The hydraulic tank needs a threaded seat for its drain plug. The tank floor is 3 mm mild steel sheet, too thin for a thread, with an 18 mm hole at the drain point. The plug is a magnetic M16 × 1.5 screw plug to ISO 9974-4. Its thread is 10 mm long, and its 22 mm head seals on a flat face with a rubber ring.

All the oil should run out, so nothing may stand up inside the tank. Under the floor there are 45 mm to the next plate, and a key comes up through a 50 mm hole in it. The joint must stay oil-tight under constant shaking from a breaker. One goes into each machine, 150 a year.

To drain fully, the seat goes under the floor and not into the tank. It is a plain ring of S235, the same kind of steel as the sheet, so it welds to it without trouble.

The ring is 12 mm thick, which takes the plug's 10 mm of thread with 2 mm to spare. It is 34 mm across. That leaves 6 mm of flat face round the 22 mm head, so the fillet weld at the rim stays away from the sealing ring. It also laps the sheet by 8 mm all round the 18 mm hole. The hole is wider than the thread, so the sheet's edge never reaches the plug.

The blank is laser-cut from plate. The thread is drilled and tapped after welding, since the heat would distort a finished one.

The model, in CadQuery:

```python
"""Plug boss."""

import cadquery as cq

PLUG_BOSS = (34, 16, 12)


def sleeve(outer, inner, length):
    return cq.Workplane("XY").circle(outer / 2).circle(inner / 2).extrude(length)


result = sleeve(*PLUG_BOSS)
```
